A toy's claw hangs on two parallel links. This is the lower half of the rear link. From its shoulder pivot, x runs to the claw's pivot at 70 mm; depths are below the joint with the upper half.

- Shoulder post: 5.5 mm across, ending at depth 20.6. A washer-head screw, 8 mm across, goes into it from below.
- An idler, 13 teeth of module 1, at depth 15.2 to 18, must turn this link with the front one. Its centre is 13.5 mm away, at −52° when open and −169° when closed.
- Claw pivot: a web 10 mm across down to depth 2.2, then a 4.4 mm post to depth 11.
- A 2.6 × 8 mm screw comes from the upper half at (39.5, −0.6).
- At the end of the 117° swing, the front link's round elbow, 11.4 mm across and at depth 9.3 to 14.6, arrives at (45.0, −9.2) and must stop here, with up to 17 N.
- At the open end, the shoulder's wing, at depth 13.5 to 15.8, stops this link along its side from (31, −3.8) to (36.5, −4.3).
- The claw carries 1 N, 130 mm beyond its pivot.
- 60,000 a year.

The two pivots lie at different depths, so the link is a humped arm that climbs from the claw's web to clear the gears at the shoulder. It is an ABS moulding, grooved from the inside to walls of about 1.4 mm. The channel is stiff against the claw's weight. Left solid round the joining screw, from x = 35 to 44, the arm would be about 7 mm thick and 8 mm wide there, and would sink as it cools. So the groove runs on into this stretch from both ends, with the same 1.4 mm walls, up to the 5.8 mm boss. It cannot pass the boss, which fills the 5.2 mm between those walls, but only about 3 mm of plastic is left round the screw's hole. Beside the boss the groove ends square, so that the mould needs no knife edges there. The rings round the two pivots are about 3 mm thick, which ABS bears.

The hub has 14 teeth of module 1, which puts its centre 13.5 mm from the idler. Only seven teeth are kept, since the idler rolls over 117°, or 4.6 pitches.

Both pivot bores have 0.2 mm of play. A cup 14.6 mm across sinks the shoulder screw. Its floor is at 20.5 mm, level with the post's end to 0.1 mm, so the screw holds the link without binding it.

The side facing the front link has a flat at y = −3.6. The elbow's 5.7 mm radius touches it at 117°, so the stop loads none of this link's teeth. With the 1.1 mm chamfer of the other edges, the flat would end at depth 9.6, and the elbow starts at 9.3. They would meet over only 0.3 mm, which 17 N would dent, and the elbow could then ride up the chamfer. So the chamfer is left off along the flat, from x = 42.5 to 49, and they meet over 1.3 mm. Nearer the shoulder the same side slants out to y = −4.6, and meets the shoulder's wing when open. A cored boss takes the joining screw's thread.

The part in FreeCAD (millimetres):

```python
"""Left back link bottom."""

import math
import FreeCAD as App
import Part
from FreeCAD import Vector

TUBE_HEIGHT = 27.5
THIN = 1.3
DRAFT, LEAST_DRAFT, PIN_DRAFT = 1.0, 0.7, 0.55
PIN_PLAY = 0.2
REACH = 120  # length of cutters that run out of a piece
WASHER_HEAD_D = 8
PILOT_D, BOSS_D = 2.1, 5.4
MODULE = 1.0
PRESSURE_ANGLE = 20
BACKLASH = 0.16
HUB_TEETH = 14
IDLER_TEETH = 13
GEAR_LOW, GEAR_HIGH = 15.2, 18.2
ARM_SWING = 117
SHOULDER, BACK_PIVOT, LINK_LENGTH, LINK_ANGLE = (123, 19), (108, 41), 70, -13
CUP_FLOOR = 20.5
POST_D = 4.4
BACK_POST_D = 5.5
SHOULDER_TOP = 15
CUP_D, CUP_TOP, FAKE_HEAD_D, ELBOW_D, LINK_CHAMFER = 14.6, TUBE_HEIGHT, 9, 11.4, 1.1
BACK_LINK_SCREW = (39.5, -0.6)
WEB_HALF = 2.2
LINK_LOW = GEAR_HIGH + 0.3
LINK_CREST = 27.3
TAIL_LOW = 3.6
TAIL_TOP = 10.6
BACK_ARM_TOP = [(5, 0, 24.6, 0.2, 0), (0, 0, LINK_CREST, 0, 0), (19.5, 0, LINK_CREST, -0.34, 0), (23, 0, 26.1, -0.72, 0)]
BACK_ARM_UNDER = [(0, 0, LINK_LOW, 0, 0), (20.5, 0, LINK_LOW, -0.66, 0)]


def polar(r, angle, about=(0, 0)):
    return about[0] + r * math.cos(math.radians(angle)), about[1] + r * math.sin(math.radians(angle))


def bearing(a, b):
    return math.degrees(math.atan2(b[1] - a[1], b[0] - a[0]))


GEAR_CENTRES = MODULE * (HUB_TEETH + IDLER_TEETH) / 2
IDLER = polar(GEAR_CENTRES, bearing(SHOULDER, BACK_PIVOT) + math.degrees(math.acos(math.dist(SHOULDER, BACK_PIVOT) / 2 / GEAR_CENTRES)), SHOULDER)


def box(u0, u1, v0, v1):
    return [(u0, v0), (u1, v0), (u1, v1), (u0, v1)]


def beside(before, at, after, by):
    """The mitre point at a corner of a line that runs `by` to the left."""
    a = math.radians(bearing(before or at, at if before else after))
    b = math.radians(bearing(at if after else before, after or at))
    k = by / (1 + math.cos(a - b))
    return at[0] - k * (math.sin(a) + math.sin(b)), at[1] + k * (math.cos(a) + math.cos(b))


def inset(points, by):
    corners = list(zip(points[-1:] + points[:-1], points, points[1:] + points[:1]))
    way = math.copysign(1, sum(a[0] * b[1] - a[1] * b[0] for a, b, _ in corners))
    return [beside(a, b, c, by * way) for a, b, c in corners]


def strip(path, width):
    corners = list(zip([None] + path[:-1], path, path[1:] + [None]))
    return [beside(*c, width / 2) for c in corners] + [beside(*c, -width / 2) for c in reversed(corners)]


def flat_sided(rings):
    """A solid with flat faces between successive rings of corners."""
    outlines = [rings[0], rings[-1]]
    for a, b in zip(rings, rings[1:]):
        outlines += [[a[k - 1], a[k], b[k], b[k - 1]] for k in range(len(a))]
    faces = [Part.Face(Part.makePolygon([Vector(*p) for p in o + o[:1]])) for o in outlines]
    return Part.Solid(Part.Shell(faces))


def gear(teeth, phase, kept, module=MODULE):
    """An involute gear with rounded roots and a tooth at the angle phase; kept: the teeth of a sector."""
    pitch_r = module * teeth / 2
    base, root, tip = pitch_r * math.cos(math.radians(PRESSURE_ANGLE)), pitch_r - 1.25 * module, pitch_r + module
    foot = root + 0.3 * module

    def involute(r):
        return math.degrees(math.tan(math.acos(base / r)) - math.acos(base / r))

    def half(r):
        return math.degrees((math.pi * module - BACKLASH) / 4 / pitch_r) + involute(pitch_r) - involute(max(r, base))

    def point(r, angle):
        return Vector(*polar(r, angle), 0)

    centres, edges = [phase + k * 360 / teeth for k in kept], []
    for centre, following in zip(centres, centres[1:] + [centres[0] + 360]):
        up, down = [[point(r, centre + side * half(r)) for r in (foot, base, (pitch_r + tip) / 2, tip)] for side in (-1, 1)]
        edges += [
            Part.LineSegment(up[0], up[1]).toShape(),
            Part.Arc(up[1], up[2], up[3]).toShape(),
            Part.LineSegment(up[3], down[3]).toShape(),
            Part.Arc(down[3], down[2], down[1]).toShape(),
            Part.LineSegment(down[1], down[0]).toShape(),
            Part.Arc(down[0], point(root, (centre + following) / 2), point(foot, following - half(foot))).toShape(),
        ]
    return Part.Face(Part.Wire(edges))


def prism(points, start, end, draft=DRAFT):
    """The outline at height start, extruded to end and narrowing by the draft."""
    far = inset(points, abs(end - start) * math.tan(math.radians(draft)))
    return flat_sided([[(x, y, start) for x, y in points], [(x, y, end) for x, y in far]])


def post(at, d, start, end, draft=DRAFT):
    """A round boss or hole, d across at start and narrowing toward end."""
    length = abs(end - start)
    return Part.makeCone(d / 2, d / 2 - length * math.tan(math.radians(draft)), length,
        Vector(*at, start), Vector(0, 0, math.copysign(1, end - start)))


def roofed(solid, facets, drop=0):
    """What lies under flat facets (u, v, height, rise along u, rise along v), lowered by drop."""
    for u, v, height, du, dv in facets:
        above = Part.makeBox(4 * REACH, 4 * REACH, 2 * REACH, Vector(-2 * REACH, -2 * REACH, 0))
        above.Placement = App.Placement(Vector(u, v, height - drop), App.Rotation(Vector(0, 0, 1), Vector(-du, -dv, 1)))
        solid = solid.cut(above)
    return solid


def bevelled(solid, plan, facets, by):
    """What lies under flat facets, as in roofed, with a chamfer along the plan's outline."""
    for u, v, height, du, dv in facets:
        rings = [[(x, y, height + du * (x - u) + dv * (y - v) - drop) for x, y in inset(plan, step)]
            for step, drop in ((-0.5, REACH), (-0.5, by + 0.5), (by, 0))]
        solid = solid.common(flat_sided(rings))
    return solid


def pilot(at, face, end):
    """The hole in which a screw cuts its thread."""
    return post(at, PILOT_D + 0.06, face - math.copysign(0.5, end - face), end, PIN_DRAFT)


def slotted_head(at, d, low, high, angle):
    """A moulded imitation of a slotted screw head."""
    head = Part.makeCylinder(d / 2, high - 0.7 - low, Vector(*at, low))
    head = head.fuse(Part.makeCone(d / 2, d / 2 - 0.7, 0.7, Vector(*at, high - 0.7)))
    return head.cut(prism(strip([polar(-d, angle, at), polar(d, angle, at)], 0.9), high - 0.6, high + 1, draft=0))


def link_cup(tooth, kept):
    """The cup at a link's pivot, over its toothed hub."""
    hub = gear(HUB_TEETH, tooth, kept).translated(Vector(0, 0, GEAR_LOW))
    return [post((0, 0), CUP_D, GEAR_HIGH, CUP_TOP), hub.extrude(Vector(0, 0, GEAR_HIGH - GEAR_LOW))]


def cup_hollow():
    vane = prism(box(WASHER_HEAD_D / 2 + 0.2, 8, -0.75, 0.75), GEAR_HIGH, CUP_TOP - 0.3)
    vanes = [vane.rotated(Vector(0, 0, 0), Vector(0, 0, 1), angle) for angle in range(10, 360, 90)]
    return post((0, 0), CUP_D - 2 * THIN, CUP_TOP + 1, CUP_FLOOR).cut(vanes)


def channel(plan, facets, under, ribs):
    """A link's arm between the facets of its top and those of its underside, and the groove in that underside."""
    wide = Part.makeBox(120, 120, 70, Vector(-25, -60, -30))
    arm = bevelled(prism(plan, 1, 30, draft=LEAST_DRAFT), plan, facets, LINK_CHAMFER).cut(roofed(wide, under))
    groove = roofed(prism(inset(plan, THIN + 0.1), 0.5, 30, draft=LEAST_DRAFT), facets, 1.7)
    return arm, groove.cut([prism(strip(r, 1.8), 30, 0, draft=LEAST_DRAFT) for r in ribs] + [post((0, 0), CUP_D + 1, 30, 0)])


end, pitch = (LINK_LENGTH, 0), 360 / HUB_TEETH
flank = ELBOW_D / 2 - 0.08 - math.dist(SHOULDER, BACK_PIVOT) * math.sin(math.radians(bearing(SHOULDER, BACK_PIVOT) - LINK_ANGLE - ARM_SWING))
offset = (bearing(IDLER, BACK_PIVOT) - bearing(IDLER, SHOULDER)) * IDLER_TEETH / 360 - 0.5
arm, groove = channel([(3, -3.8), (12, -3.3), (20, -3), (38, -4.6), (42, flank + 0.1), (45.6, flank + 0.1), (45.6, 3.8), (38, 3.8), (20, 6), (3, 4.9)],
    BACK_ARM_TOP, BACK_ARM_UNDER, [[(20, -5), (20, 9)]])
tail, tail_groove = channel([(42.5, flank), (48.5, flank), (55.5, -7.8), (69, -4.9), (69, 4.7), (57, 1.4), (53, 4.4), (42.5, 4)],
    [(0, 0, TAIL_TOP, 0, 0)], [(0, 0, TAIL_LOW, 0, 0)], [[(55, -10), (55, 8)]])
stop = prism(box(42.5, 49, flank, flank + 2), 1, TAIL_TOP, draft=LEAST_DRAFT)  # fills the chamfer where the front link's elbow stops

below = Part.makeBox(20, 18, TAIL_LOW, Vector(30, -9, 0))
link = tail.fuse([arm.cut(below), stop.cut(below)])
# a web across the joining screw's boss breaks the arm's groove, as does the rib at x = 20
link = link.cut([
    groove.cut(prism(box(36.8, 42.2, -12, 12), 30, 0, draft=LEAST_DRAFT)),
    tail_groove.cut(post(end, 11.6, 12, 0)),
])
link = link.fuse(link_cup(bearing(BACK_PIVOT, IDLER) - LINK_ANGLE + (0.5 + offset % 1) * pitch, range(-6, 1)) + [
    post(end, 10.7, WEB_HALF + 0.3, 12.5),
    slotted_head(end, FAKE_HEAD_D, 12, 14.3, 70),
    roofed(post(BACK_LINK_SCREW, BOSS_D + 0.4, 0, 19, draft=-LEAST_DRAFT), BACK_ARM_TOP, 1.2),
])
link = link.cut([
    cup_hollow(),
    pilot(BACK_LINK_SCREW, 0, 10.5),
    post(end, POST_D + PIN_PLAY, WEB_HALF, 11.5, draft=PIN_DRAFT),
    post((0, 0), BACK_POST_D + PIN_PLAY, SHOULDER_TOP, CUP_FLOOR + 0.3, draft=PIN_DRAFT),
])

result = link.removeSplitter().mirror(Vector(0, 0, 0), Vector(0, 0, 1))
Part.show(result)
```
